The heel spring of a prosthetic foot needs a soft end to its travel when the wearer lands hard.

The part hangs under a flat steel plate. From a point in the plane of that plate's lower face, at mid-width and 2.7 behind the leg's axis as measured along the plate, x forward along the plate, in mm:

- The plate runs from x = -34.5 to -5 and is 57 wide, with rear corners of 16 radius.
- Two screw heads project below it at x = -17, y = ±12.5: flange 17.8 across, 4.4 high overall.
- At rest the heel spring's top lies 17.2 below the plate at x = -11 and 22.3 below at x = -26, and it swings up toward the plate.
- It should move at least 5 before contact.
- Contact is expected from about 1,350 N on the heel. At the 2,490 N proof load the stop takes at most about 1.7 kN.

Outdoors, wet, -10 to 60 °C. The year's quantity is 1,000.

A block of EPDM rubber gives a soft stop and stands water and cold. It is pressed in a two-part mould that parts at the flat upper face, and that face is then bonded to the plate.

At 10.5 mm high it leaves nearly 6 mm to the heel spring at the nearest place, its lower front edge. That edge has a 4 mm radius, because the spring arrives at an angle and touches there first. The walls lean in by 12°, so the mould releases and the rubber stiffens as more of it is squeezed.

Two pockets, 18.4 mm wide and 4.7 mm deep, take the screw heads with 0.3 mm to spare in height and on each side. Below them 5.8 mm of rubber remains. The block covers the plate's full length and width, which gives the bond the most area.

The model, in FreeCAD:

```python
"""Heel bumper."""

import math

import FreeCAD as App
import Part
from FreeCAD import Vector

WIDTH = 57
KEEL_REAR = -34.5
KEEL_REAR_R = 16
ANKLE_BOLT_X = -17
ANKLE_BOLT_Y = 12.5
PLATE_FRONT = -5
BUMPER_H, BUMPER_DRAFT, BUMPER_CORNER_R, BUMPER_EDGE_R = 10.5, 12, 7, 4
BUMPER_POCKET_D, BUMPER_POCKET_DEPTH = 18.4, 4.7
ANKLE_BOLTS = [(ANKLE_BOLT_X, y) for y in (-ANKLE_BOLT_Y, ANKLE_BOLT_Y)]


def plate_outline(front_r, inset=0, z=0):
    x0, x1 = KEEL_REAR + inset, PLATE_FRONT - inset
    y1 = WIDTH / 2 - inset
    rr, fr = KEEL_REAR_R - inset, front_r - inset
    k = 1 - math.sqrt(0.5)

    def line(a, b):
        return Part.LineSegment(Vector(*a, z), Vector(*b, z)).toShape()

    def arc(a, b, c):
        return Part.Arc(Vector(*a, z), Vector(*b, z), Vector(*c, z)).toShape()

    return Part.Wire([
        line((x0 + rr, -y1), (x1 - fr, -y1)),
        arc((x1 - fr, -y1), (x1 - k * fr, -y1 + k * fr), (x1, -y1 + fr)),
        line((x1, -y1 + fr), (x1, y1 - fr)),
        arc((x1, y1 - fr), (x1 - k * fr, y1 - k * fr), (x1 - fr, y1)),
        line((x1 - fr, y1), (x0 + rr, y1)),
        arc((x0 + rr, y1), (x0 + k * rr, y1 - k * rr), (x0, y1 - rr)),
        line((x0, y1 - rr), (x0, -y1 + rr)),
        arc((x0, -y1 + rr), (x0 + k * rr, -y1 + k * rr), (x0 + rr, -y1)),
    ])


outline = plate_outline(BUMPER_CORNER_R)
draft_inset = BUMPER_H * math.tan(math.radians(BUMPER_DRAFT))
bottom = plate_outline(BUMPER_CORNER_R, draft_inset, -BUMPER_H)
bumper = Part.makeLoft([outline, bottom], True, True)
bottom_edges = [e for e in bumper.Edges if e.CenterOfMass.z < -BUMPER_H + 0.01]
bumper = bumper.makeFillet(BUMPER_EDGE_R, bottom_edges)

pocket_r = BUMPER_POCKET_D / 2
floor_r = pocket_r - BUMPER_POCKET_DEPTH * math.tan(math.radians(1))
for x, y in ANKLE_BOLTS:
    bumper = bumper.cut(
        Part.makeCone(pocket_r, floor_r, BUMPER_POCKET_DEPTH, Vector(x, y, 0), Vector(0, 0, -1))
    )

result = bumper
Part.show(result)
```
